A cover is wanted for the open gears on top of a small drone's motor pod, to come off by hand for cleaning once the propeller has been unscrewed. With z from the ground and x = 0 on the rotor's axis, the pod's rim is at z = 32.5 mm, 12.85 mm in radius outside and 11.45 mm inside, with a lobe of 6.05 mm outer radius about x = −10.4; inside, a gear 17.7 mm across reaches z = 34, its 5.4 mm hub goes on up to the propeller at z = 41.2, and the motor's shaft ends at z = 34.8 in the lobe. The pod has a barb on each side, 3.8 mm wide, with its underside at z = 29.9 and its tip at y = ±13.45. The motor below breathes through this cover, which is in plain view, and four go on each of 100,000 aircraft a year.

Two snap loops make the cap removable by a fingernail and save the screws. Each loop is 8.4 mm wide and 1.05 mm thick, and springs about 0.4 mm over its barb. The rim is cut away behind it so that its legs bend over their whole length. A window through the loop lets the mould form the catch with no slide. It leaves 0.15 mm of room under the barb, so the cap does not hang tight on aged plastic.

Four tabs inside the rim centre the cap. Its top is at z = 40.6, 0.6 mm below the propeller, with a 6.4 mm hole for the hub and four slots for air.

It is moulded in ABS and painted silver. The wall is 1.25 mm, thinned to 1 mm in a round recess over the motor's shaft, where height is short.

CAD program (CadQuery, mm):

```python
"""Pod cap."""

import math
import cadquery as cq

DRAFT = 1
POD_R, LOBE_R, POD_TOP = 13, 6.2, 32.5  # the radii are those at the pod's seam, z = 24; draft takes 0.15 off them up to the rim
BARB_Z = 29.9
BARB_WIDE = 3.8
BARB_PLAY = 0.15  # between a barb and its loop
CAP_R, CAP_RIM, CAP_TOP, CAP_TOP_R, CAP_LOBE_TOP, CAP_WALL = 13.4, 35.2, 40.6, 8.2, 36.1, 1.25
PINION_ROOM, PINION_ROOF = 6, 1  # the recess in the cap over the pinion: across, and the wall that is left
LOOP_WIDE, LOOP_THICK, LOOP_LOW, LOOP_ROOT = 8.4, 1.05, 28.5, 34.9
SHOULDER_X, SHOULDER_Y = 7.6, 12.7  # the rim's square corner outboard of each loop
MODULE = 0.4
PINION_TEETH = 9
GEAR_TEETH = 43
CENTRES = MODULE * (PINION_TEETH + GEAR_TEETH) / 2
GEAR_HUB_D = 5.4


def tan(angle):
    return math.tan(math.radians(angle))


def polar(r, angle):
    return (r * math.cos(math.radians(angle)), r * math.sin(math.radians(angle)))


def box(x0, x1, y0, y1):
    x0, x1, y0, y1 = *sorted((x0, x1)), *sorted((y0, y1))
    return [(x0, y0), (x1, y0), (x1, y1), (x0, y1)]


def shifted(points, by):
    """The outline with each side moved inward; by is one distance, or one for each side."""
    sides = list(zip(points, [*points[1:], points[0]]))
    way = math.copysign(1, sum(a[0] * b[1] - b[0] * a[1] for a, b in sides))
    lines = []
    for (a, b), d in zip(sides, by if isinstance(by, list) else [by] * len(sides)):
        nx, ny = way * (a[1] - b[1]) / math.dist(a, b), way * (b[0] - a[0]) / math.dist(a, b)
        lines.append((nx, ny, nx * a[0] + ny * a[1] + d))
    return [((c * q - b * r) / (a * q - b * p), (a * r - c * p) / (a * q - b * p)) for (a, b, c), (p, q, r) in zip([lines[-1], *lines], lines)]


def flat(points, z=0):
    return cq.Wire.makePolygon([cq.Vector(x, y, z) for x, y in points], close=True)


def pad(points, z0, z1, angle=DRAFT):
    """Raises an outline from z0 to z1, narrowing by the draft (one angle, or one for each side)."""
    by = [abs(z1 - z0) * tan(a) for a in angle] if isinstance(angle, list) else abs(z1 - z0) * tan(angle)
    return cq.Workplane(obj=cq.Solid.makeLoft([flat(points, z0), flat(shifted(points, by), z1)], True))


def sector(r0, r1, a0, a1, z):
    outer, inner = [[polar(r, a) for a in (a0, (a0 + a1) / 2, a1)] for r in (r1, r0)]
    return (
        cq.Workplane("XY", origin=(0, 0, z))
        .moveTo(*outer[0])
        .threePointArc(outer[1], outer[2])
        .lineTo(*inner[2])
        .threePointArc(inner[1], inner[0])
        .close()
        .val()
    )


def cap_hull(wall=0):
    low = POD_TOP - bool(wall)
    profile = [(0, low), (CAP_R - wall * 1.15, low), (CAP_R - 0.15 - wall * 1.15, CAP_RIM - 0.4 - wall * 0.75), *([] if wall else [(CAP_R - 0.55, CAP_RIM), (CAP_R - 1, CAP_RIM)]),
               (CAP_TOP_R - wall * 0.45, CAP_TOP - wall), (0, CAP_TOP - wall)]
    hull = cq.Workplane("XZ").polyline(profile).close().revolve(360, (0, 0, 0), (0, 1, 0))
    x, y = CENTRES + LOBE_R - 0.15 - wall, LOBE_R - 0.3 - wall
    lobe = pad(box(-x, -5, -y, y), low, CAP_LOBE_TOP - wall, 2)
    lobe = lobe.edges().filter(lambda e: e.Center().x < 1 - x and 0.3 < e.Center().z - low < 3.3).fillet(3.6 - wall)
    if not wall:
        lobe = lobe.edges(">Z").filter(lambda e: e.Center().x < -6).fillet(0.6)
    return hull.union(lobe)


def loop_window(s):
    y, w = POD_R + 0.05, BARB_WIDE / 2 + 0.15
    return pad(box(-w, w, s * y, s * (y + 3)), BARB_Z - BARB_PLAY, CAP_TOP, [-3, -0.6, -3, -0.6])


def loop_reliefs():
    """The rim is cut away behind each loop, so that its legs spring over their whole length."""
    return (
        cq.Workplane("XY", origin=(0, 0, POD_TOP))
        .pushPoints([(0, s * (POD_R - 1.4)) for s in (-1, 1)])
        .rect(LOOP_WIDE + 0.8, 4)
        .extrude(LOOP_ROOT - POD_TOP)
    )


y, w = POD_R + 0.05, LOOP_WIDE / 2
cap = (
    cap_hull()
    .union(pad(box(w, SHOULDER_X, -SHOULDER_Y, SHOULDER_Y), POD_TOP, CAP_RIM - 0.1))
    .cut(loop_reliefs())
)
for s in (-1, 1):
    loop = pad(box(-w, w, s * y, s * (y + LOOP_THICK)), LOOP_ROOT, LOOP_LOW, 0.55)
    loop = loop.edges("<Z").filter(lambda e: abs(e.Center().x) > 1).chamfer(0.9)
    loop = loop.union(pad(box(-w, w, s * (y - 2.4), s * (y + LOOP_THICK)), LOOP_ROOT, LOOP_ROOT + 1, 3))
    cap = cap.union(loop)
for s in (-1, 1):
    cap = cap.cut(loop_window(s))
cap = cap.cut(cap_hull(CAP_WALL))

# room for the pinion and the motor's shaft, with their end float
high = CAP_TOP - POD_TOP
room = cq.Workplane(
    obj=cq.Solid.makeCone(PINION_ROOM / 2, PINION_ROOM / 2 - high * tan(DRAFT), high, cq.Vector(-CENTRES, 0, POD_TOP))
)
cap = cap.cut(room.intersect(cap_hull(PINION_ROOF)))

for a in (-119, -61, 61, 119):  # tabs that centre it in the pod
    ends = [sector(10.2 + d, 11.38 - d, a - 5 + 5 * d, a + 5 - 5 * d, z) for z, d in ((CAP_RIM + 1, 0), (POD_TOP - 0.9, 0.06))]
    cap = cap.union(cq.Workplane(obj=cq.Solid.makeLoft(ends, True)))

cap = cap.cut(
    cq.Workplane("XY", origin=(0, 0, CAP_RIM)).circle((GEAR_HUB_D + 1) / 2).extrude(CAP_TOP + 1 - CAP_RIM)
)
cap = cap.cut(
    cq.Workplane("XY", origin=(0, 0, POD_TOP)).polarArray(9.9, 45, 360, 4).rect(2.2, 3).extrude(CAP_TOP - POD_TOP)
)

result = cap
```
